Thirty-six of these a year, three to a machine. Each stands inside a round blower housing, between a baffle and the lid, and has two jobs: it clamps the baffle down, and it gives the lid's screw something to pull on.

Take the baffle's top as zero and the blower's axis as centre. The post stands at radius 117.5. An M5 stud stands 8.7 mm above the baffle. The lid's underside is at 120.2 when the lid rests on the housing's rim, and it must be pulled hard onto that rim. The lid's M5 screw comes 8.8 mm below that underside. The housing's inside radius is 124.1.

The baffle pushes up with 110 N at each post. The air around is warm and dry. It has to be tightened with an ordinary spanner.

The post is a long nut, so hexagon bar does the job: sawn to length and tapped at both ends, with flats for the spanner. 6061 aluminium is ample for 110 N.

The length decides whether the lid clamps the housing. At 119.8 mm the post ends 0.4 mm short of the lid's underside, so the screw draws the lid onto the housing's rim and never bottoms on the post.

Bar 10 mm across flats is 11.5 mm across corners. At radius 117.5 its outermost point is at 123.3, inside the housing's 124.1 whichever way it stops turning. Both M5 threads are 12 mm deep, which takes the 8.7 mm of stud and the 8.4 mm of lid screw that enters. Both ends are the same, so it can't be fitted upside down.

The part in build123d (millimetres):

```python
"""Lid post.

The origin is on the post's own axis, at its foot on the baffle's top. DECK_Z and HOUSING_TOP count from a zero 328.78 below that.
"""

from functools import cache
from math import radians, tan
from build123d import *

PITCH = {3: 0.5, 4: 0.7, 5: 0.8, 6: 1, 8: 1.25, 10: 1.5}
TAP_DRILL = {3: 2.5, 4: 3.3, 5: 4.2, 6: 5, 8: 6.8, 10: 8.5}
DECK_Z = 236
HOUSING_TOP = 455
LID_T = 6
POST_AF = 10
POST_THREAD = 12
LID_DRAW = 0.4  # the posts end short, so that the lid's screws clamp the shell
FAN_H = 86.5
GASKET_T = 8
GASKET_SQUEEZE = 4
BAFFLE_T = 2.28
BLOWER_Z = DECK_Z + GASKET_T - GASKET_SQUEEZE
BAFFLE_Z = BLOWER_Z + FAN_H
CUT = Mode.SUBTRACT


def revolved(*profile, mode=Mode.ADD):
    """A body of revolution about z through (diameter, z) points."""
    with BuildSketch(Plane.XZ) as half:
        Polygon(*[(d / 2, z) for d, z in profile], align=None)
    revolve(half.sketch, Axis.Z, mode=mode)


def drill_point(d):
    return d / 2 / tan(radians(59))


def drill_depth(size, thread):
    return thread + 3 * PITCH[size]


@cache
def thread_room(size, depth):
    with BuildPart() as room:
        core, end = TAP_DRILL[size], drill_depth(size, depth)
        revolved((0, 0), (0, -end - drill_point(core)), (core, -end), (core, -depth), (size, -depth), (size, 0))
    return room.part


def tapped(places, size, depth):
    """Blind tapped holes that enter against each place's z axis."""
    room = thread_room(size, depth)
    with Locations(*places):
        add(room, mode=CUT)


def hex_post(af, length, size, thread):
    with BuildPart() as post:
        with BuildSketch():
            RegularPolygon(af / 2, 6, major_radius=False)
        extrude(amount=length)
        tapped([Pos(0, 0, length), Rot(180, 0, 0)], size, thread)
    return post.part


@cache
def make_lid_post():
    return hex_post(POST_AF, HOUSING_TOP - LID_T - LID_DRAW - BAFFLE_Z - BAFFLE_T, 5, POST_THREAD)


result = make_lid_post()
```
